The underside of a magnifier lamp's head needs a cover that spreads the light of a ring of LEDs. Heights are from the housing's lower edge, upward. The housing's inner wall is a circle of 83 mm radius with a tail, rounded at 12.5 mm radius about a point 92 mm from the centre; its straight sides spread toward the head, tangent to circles of 4 mm radius centred 72 mm back and 20 mm to either side. A lens barrel of 65 mm radius passes through the middle. The LED board's face is at 8 mm; screw heads hang down to 2.6 mm at 75 mm radius, and a cord in the tail to 1.9 mm. Four bosses ending at 1 mm, at 69 mm radius on the axes, take 2.2 mm screws. A 7 mm push button with a 9 mm flange behind it comes through at 76 mm radius, 60 degrees anticlockwise, seen from above, from the axis opposite the tail. It gets knocked by tools and taken off for cleaning; 20,000 a year.

Light has to pass through it and tools will hit it, so I mould it in opal polycarbonate, which is tougher than acrylic. The sheet is 2 mm thick, from 1 mm below the housing's edge to the bosses at 1 mm. That keeps it clear of the cord and the screw heads, and as far from the LEDs as the bosses allow, which helps to blend their spots.

A flat ring with a large hole would be floppy. A rim 1.5 mm thick at its root runs round the outer edge and the tail, up to 5 mm, and stiffens it. It also centres the cover in the housing with 0.35 mm of play, and leans in 3 degrees for the mould and for easy fitting.

The four screw holes are 2.5 mm, with seats sunk 0.8 mm, which leaves 1.2 mm under the heads. The button's hole is 8 mm: it clears the 7 mm cap and holds the 9 mm flange in.

The model, in OpenSCAD:

```openscad
// Diffuser. Closes the underside, stiffened by its rim.

$fn = 96;
fine = 360;  // facets of the large circles
eps = 0.01;

HEAD_R = 85;
HEAD_WALL = 2;
TAIL_X = -92;
TAIL_R = 14.5;
TAIL_SPREAD = 26;
BARREL_R = 65.4;
COVER_WALL = 2;
COVER_PROUD = 1;
COVER_PLAY = 0.3;
COVER_RIM = 5;
COVER_SCREW_R = 69;
COVER_SCREW_Z = -0.2;
SWITCH_R = 76;
SWITCH_ANGLE = 60;
BUTTON_D = 7;

inset = HEAD_WALL + COVER_PLAY;

// The tapered head and tail, from height z up to the top of the rim.
module head_and_tail(less, z, lean, top = COVER_RIM) {
    h = top - z;
    shrink = h * tan(lean);

    translate([0, 0, z]) {
        cylinder(h = h, r1 = HEAD_R - less, r2 = HEAD_R - less - shrink, $fn = fine);
        hull()
            for (wheel = [
                [TAIL_X, 0, TAIL_R],
                [-72, -TAIL_SPREAD + 6, 6],
                [-72, TAIL_SPREAD - 6, 6]
            ])
                translate([wheel[0], wheel[1], 0])
                    cylinder(h = h, r1 = wheel[2] - less, r2 = wheel[2] - less - shrink);
    }
}

module openings() {
    cylinder(h = 4 * COVER_RIM, r = BARREL_R, center = true, $fn = fine);
    rotate(SWITCH_ANGLE)
        translate([SWITCH_R, 0, 0])
            cylinder(h = 4 * COVER_RIM, r = BUTTON_D / 2 + 0.5, center = true);
}

// screws go in from the underside
module screw_holes() {
    for (angle = [0 : 90 : 270])
        rotate(angle)
            translate([COVER_SCREW_R, 0, -COVER_PROUD - eps]) {
                cylinder(h = COVER_WALL + 2 * eps, r = 1.25);
                cylinder(h = COVER_SCREW_Z + COVER_PROUD + eps, r = 2.4);
            }
}

difference() {
    head_and_tail(inset, -COVER_PROUD, 3);
    head_and_tail(inset + 1.6, COVER_WALL - COVER_PROUD, -1, COVER_RIM + eps);
    openings();
    screw_holes();
}
```
